Each flank of the vehicle has a sonar array, 1,110 mm long, 100 mm high and about 10 kg, on its own stiff backplate. You're designing the member that ties it to the hull's frame. It's two per vehicle, 24 a year.

Lengths run aft from the array's front end, heights from its centreline. Three frame rings have flats 178 mm from the hull's axis at 181, 394 and 1,230 mm, each with M8 threads at ±30. The backplate's inner face sits 188 mm from the axis. It has M6 clearance holes at 15, 555 and 1,095 mm, ±32, and two 6.2 mm pin holes on the centreline at 15 and 1,095. Its plug points inward at 285 mm.

Inboard, two pressure tubes of radius 175 mm run close by, one up to 163 mm and one from 412, caps included. The plug points into the gap between them. The ring flats end with the rear ring's face, at 1,248. Expect sea water and 3 g in handling. An array must go back exactly where it was.

There are exactly 10 mm between the rings' flats and the backplate, so the carrier is a flat 10 mm plate, 100 mm wide and 1,248 mm long. It clears the tubes by 3 mm. Six M8 screws hold it to the rings, countersunk because the backplate lies flat on top.

The array bolts to six M6 threads in the plate. Screws in clearance holes wouldn't bring it back to the same place, so two reamed 6 mm holes, 1,080 mm apart, take dowels for the backplate. Its 6.2 mm holes leave 0.1 mm of play each way, so dowels alone can let the array come back 0.2 mm off. It must be pressed down on them while its screws are tightened, each time it's fitted.

The backplate supplies most of the stiffness, so the carrier can be opened up. Four windows, 70 mm wide, leave 15 mm strips at the edges and solid lands at every row of screws. They save about 1.5 kg a side. The second window also lets the plug through at 285 mm. Laser cutting makes the outline and windows in one go from 6061 plate, which is then drilled and anodised.

The model, in FreeCAD:

```python
"""Array carrier."""

import FreeCAD as App
import Part
from FreeCAD import Vector

hull_r = 232.5
nose_end = 745
tail_start = 2630
tube_length = 780
cap_flange = 10
frame_thick = 36
array_y, array_length, array_height, array_land = 1400, 1110, 100, 30
carrier_x = 178
carrier_thick = 10
carrier_slots = (70, [(45, 150), (215, 360), (425, 525), (585, 1065)])
tube_ys = (nose_end + frame_thick / 2 + cap_flange, tail_start - frame_thick / 2 - cap_flange - tube_length)
frame_ys = [y + way * (cap_flange + frame_thick / 2) for start in tube_ys for y, way in ((start, -1), (start + tube_length, 1))]
frames_span = (frame_ys[0] - frame_thick / 2, frame_ys[-1] + frame_thick / 2)
CLEAR = {3: 3.4, 4: 4.5, 5: 5.5, 6: 6.6, 8: 9, 10: 11, 12: 13.5}


def both(bearings):
    return [way * a for a in bearings for way in (1, -1)]


def plain(places, d, depth):
    return [Part.makeCylinder(d / 2, depth + 1, place - Vector(0, 0, depth)) for place in places]


def sunk(places, m, depth):
    d, sink = CLEAR[m], 2.24 * m
    corners = [(0, -depth), (d / 2, -depth), (d / 2, (d - sink) / 2), (sink / 2 + 1, 1), (0, 1), (0, -depth)]
    half = Part.Face(Part.makePolygon([Vector(r, 0, z) for r, z in corners]))
    cutter = half.revolve(Vector(0, 0, 0), Vector(0, 0, 1), 360)
    return [cutter.translated(place) for place in places]


def lightening(width, spans):
    """Openings along Y in a bar."""
    openings = []
    for start, end in spans:
        opening = Part.makeBox(width, end - start, hull_r, Vector(-width / 2, start, 0))
        upright = [e for e in opening.Edges if e.BoundBox.ZLength > 1]
        openings.append(opening.makeFillet(15, upright))
    return openings


carrier_screw_z = 30
backing_z = carrier_x + carrier_thick
array_carrier_length = frames_span[1] - array_y
array_screw_spots = [Vector(x, y, backing_z) for y in (array_land / 2, array_length / 2, array_length - array_land / 2) for x in both([32])]
array_dowel_spots = [Vector(0, y, backing_z) for y in (array_land / 2, array_length - array_land / 2)]
array_carrier_screws = [Vector(x, y - array_y, backing_z) for y in frame_ys[1:] for x in both([carrier_screw_z])]
array_carrier_holes = (sunk(array_carrier_screws, 8, carrier_thick + 1) + plain(array_screw_spots, 6, carrier_thick + 2)
                       + plain(array_dowel_spots, 6, carrier_thick + 1))


def make_array_carrier():
    bar = Part.makeBox(array_height, array_carrier_length, carrier_thick, Vector(-array_height / 2, 0, carrier_x))
    return bar.cut(lightening(*carrier_slots) + array_carrier_holes)


result = make_array_carrier()
Part.show(result)
```
